- Covers one side of a syringe pump's screw and guides against drips and fingers. A second one, turned round, faces it across a slot.
- Datum: the pump's centreline and underside.
- Bed: floor at height 10, in a trench 60.6 mm wide; it may be drilled from below.
- Two flat limit switches lie on the bed, 5 mm high, one on each side of the centreline; they reach 14 mm from it.
- End pieces: 145 mm apart, face to face.
- Inside runs a carriage, 54 mm wide, from height 15.5 to 42.
- The carriage's neck, 26 mm wide, rises through the slot on the centreline.
- A pusher travels above, with its underside at height 53.
- Load: a hand resting on the slot's edge, 50 N.
- Splashes of ethanol, acetone and DMF; 45 °C.
- 400 a year.

The cover has to wrap the carriage and still leave the slot open, so it is a C: a foot on the bed, an upright wall and a lip over the top. Two bends in laser-cut 2 mm 5052 make it, anodised black. This alloy bends without cracking, and the finish stands the solvents.

The wall's outer face is 30 mm from the centreline, which drops into the trench and leaves 1 mm beside the carriage. The lip ends at 15 mm, so two covers leave a 30 mm slot with 2 mm on each side of the neck. Its top is at 47 mm, 6 mm under the pusher. The foot ends at 14.5 mm, which leaves 0.5 mm beside the limit switch.

A hand's 50 N at the lip bends the 144 mm long sheet with 700 N mm, about 7 MPa, and the edge dips less than 0.1 mm of the 3 mm above the carriage. Two 4.2 mm holes in the foot take clinch nuts, so the screws come from below.

The covers guard the screw from the sides only. Above it the slot stays open: a finger goes through 30 mm, and the carriage closes to 1 mm from an end piece with up to 200 N. The neck alone takes 26 mm, so a narrower slot wouldn't keep fingers out either. The designer of the pump's control is therefore asked that with the chamber open the pusher moves only while its jog key is held, at 2 mm/s at most: it then goes 1 mm in the half second that it takes to let go. Until the control does this, the pump mustn't run with the chamber open. Drips that fall through the slot have to be wiped off the screw.

CAD program (build123d, mm):

```python
"""Pump side."""

from build123d import *

DOWN = (0, 0, -1)
HANGING = (Align.CENTER, Align.CENTER, Align.MAX)
CLINCH_HOLE = {3: 4.2, 4: 5.4, 5: 6.4}
SHEET = 1.5  # only the default wall of folded(); this cover's wall and inside bend radius are both SIDE_T
COVER_L, WALL_T, END_Y = 40, 8, 193
CHANNEL_Y = COVER_L + WALL_T
BED_FLOOR = 10
SIDE_X, SIDE_TOP, SIDE_T, SLOT_W = 30, 47, 2, 30
SIDE_SCREW_X, SIDE_SCREW_Y, SIDE_FOOT_X = 19.5, (78, 163), 14.5


def at(way, *points, x=None):
    """Places at these points, with z along way."""
    return [Location(Plane(origin=p, x_dir=x, z_dir=way)) for p in points]


def folded(plane, corners, wall=SHEET, radii=None):
    """The section of a bent sheet. The metal lies to the left of the corners; a bend's inside radius is one wall, or as radii says."""
    points = [Vector(*c) for c in corners]
    ways = [(b - a).normalized() for a, b in zip(points, points[1:])]
    lefts = [Vector(-w.Y, w.X) for w in ways]
    inner = [p + (a + b) * (wall / (1 + a.dot(b))) for p, a, b in zip(points, lefts[:1] + lefts, lefts + lefts[-1:])]
    with BuildSketch(plane) as section:
        Polygon(*points, *inner[::-1], align=None)
        for k in range(1, len(points) - 1):
            radius, outward = (radii or {}).get(k, wall), ways[k - 1].cross(ways[k]).Z > 0
            fillet(section.vertices().sort_by_distance(points[k])[0], radius + wall * outward)
            fillet(section.vertices().sort_by_distance(inner[k])[0], radius + wall * (not outward))
    return section.sketch


def drilled(diameter, depth, way, *points):
    """Holes that open toward way."""
    with Locations(*at(way, *points)):
        Cylinder(diameter / 2, depth, align=HANGING, mode=Mode.SUBTRACT)


with BuildPart() as side:
    extrude(folded(Plane.XZ, [(SIDE_FOOT_X, BED_FLOOR), (SIDE_X, BED_FLOOR), (SIDE_X, SIDE_TOP), (SLOT_W / 2, SIDE_TOP)], SIDE_T), (END_Y - CHANNEL_Y) / 2 - 0.4, both=True)
    drilled(CLINCH_HOLE[3], SIDE_T, DOWN, *[(SIDE_SCREW_X, y - sum(SIDE_SCREW_Y) / 2, BED_FLOOR) for y in SIDE_SCREW_Y])

result = side.part
```
